Air at up to 1.0 MPa, 1.5 MPa at proof, drives this piston along a 20 mm bore in an air cylinder. Measure from the front stop plane; the rear stop plane is 15.5 mm behind it. A urethane ring at each end forms the stop: 15.5 mm outside with a 16.3 mm foot, 11 mm bore, 1.5 mm thick, to stand 0.7 mm proud. The rod, 9.94 mm across, enters from the front to 9 mm, then continues as a 5.97 mm spigot whose end is spread into an 8.4 mm conical head, clear of the rear stop. Anaerobic sealant in the play round the spigot makes this joint airtight. The piston also carries a slit magnet ring, 19.4 x 13 x 5.9 mm, towards the front for outside switches, and a 20 x 14 x 2.2 mm seal. Stops peak near 1.3 kN, and the rod pushes the piston sideways with 14 N. We need 10,000 a year.

Everything here is a ring or a groove about one axis, so I turn it from 6061-T6, which is light and does not shield the magnet. Its lands are 19.9 mm across, 0.1 mm under the bore, and serve as the rod's rear support.

The magnet groove is 6 mm wide on a 13 mm root; the seal groove behind it is 2.65 mm wide on a 14 mm root. Each end face has a dovetail recess 0.8 mm deep, 15.5 mm at the mouth and 16.7 mm at the floor, that keeps the urethane ring in without glue.

The rod's shoulder pushes on the socket floor. Its head pulls on a 90 degree countersink, which sinks it 0.5 mm below the rear ring's seat. The head bears on 27 mm², so 1.3 kN gives 48 MPa.

Fitting all this in 14.1 mm of metal leaves a 1.0 mm web between the front ring's seat and the magnet groove. That is the weak spot to test.

The part in CadQuery (millimetres):

```python
"""Piston."""

import cadquery as cq

BORE = 20
PISTON_L = 15.5
ROD_D = 10
EDGE = 0.3
PISTON_D = BORE - 0.1
BUMPER_D = 15.5
BUMPER_T = 1.5
BUMPER_PROUD = 0.7
DOVETAIL_H, DOVETAIL_R = 0.6, 0.1  # at 45 degrees
DOVETAIL_D = BUMPER_D + 2 * DOVETAIL_H
PISTON_FRONT, PISTON_BACK, FRONT_SEAT, REAR_SEAT = -BUMPER_PROUD, BUMPER_PROUD - PISTON_L, -BUMPER_T, BUMPER_T - PISTON_L
MAGNET_ROOT = 13
MAGNET_AT = 2.5
MAGNET_W = 6
PISTON_SEAL_ROOT = 14
PISTON_SEAL_AT = 9.7
PISTON_SEAL_W = 2.65
SOCKET_DEPTH = 9
SPIGOT_D = 6
RIVET_D, RIVET_SUNK = 8.4, 0.5  # the spigot's solid end is riveted into the countersink, and stops the payload going out
RIVET_H = (RIVET_D - SPIGOT_D) / 2


def turned(points):
    """The solid that is revolved about z, from (diameter, z) corners."""
    return cq.Workplane("XZ").polyline([(d / 2, z) for d, z in points]).close().revolve(360, (0, 0, 0), (0, 1, 0))


def groove(d, root, z, width):
    """Corners of a square groove from z upward, in a cylinder of diameter d."""
    return [(d, z), (root, z), (root, z + width), (d, z + width)]


FRONT_DOVETAIL = [(BUMPER_D, PISTON_FRONT), (BUMPER_D, FRONT_SEAT + DOVETAIL_H), (DOVETAIL_D, FRONT_SEAT)]
REAR_DOVETAIL = [(BUMPER_D, PISTON_BACK), (BUMPER_D, REAR_SEAT - DOVETAIL_H), (DOVETAIL_D, REAR_SEAT)]

piston = turned([
    (0, PISTON_FRONT), (PISTON_D - 2 * EDGE, PISTON_FRONT), (PISTON_D, PISTON_FRONT - EDGE),
    *groove(PISTON_D, MAGNET_ROOT, -MAGNET_AT, -MAGNET_W), *groove(PISTON_D, PISTON_SEAL_ROOT, -PISTON_SEAL_AT, -PISTON_SEAL_W),
    (PISTON_D, PISTON_BACK + 2 * EDGE), (PISTON_D - 4 * EDGE, PISTON_BACK), (0, PISTON_BACK)])
for face, seat, dovetail in ((PISTON_FRONT, FRONT_SEAT, FRONT_DOVETAIL), (PISTON_BACK, REAR_SEAT, REAR_DOVETAIL)):  # the bumpers' seats
    piston = (
        piston.cut(turned([(0, face), *dovetail, (0, seat)]))
        .edges(cq.selectors.BoxSelector((-BORE, -BORE, seat - 0.01), (BORE, BORE, seat + 0.01)))
        .fillet(DOVETAIL_R)
    )
piston = piston.cut(turned([  # socket for the rod, and the countersink that its spigot is riveted into
    (0, FRONT_SEAT), (ROD_D + 2 * EDGE, FRONT_SEAT), (ROD_D, FRONT_SEAT - EDGE), (ROD_D, -SOCKET_DEPTH), (SPIGOT_D + 2 * EDGE, -SOCKET_DEPTH), (SPIGOT_D, -SOCKET_DEPTH - EDGE),
    (SPIGOT_D, REAR_SEAT + RIVET_SUNK + RIVET_H), (RIVET_D + 2 * RIVET_SUNK, REAR_SEAT), (0, REAR_SEAT)]))

result = piston
```
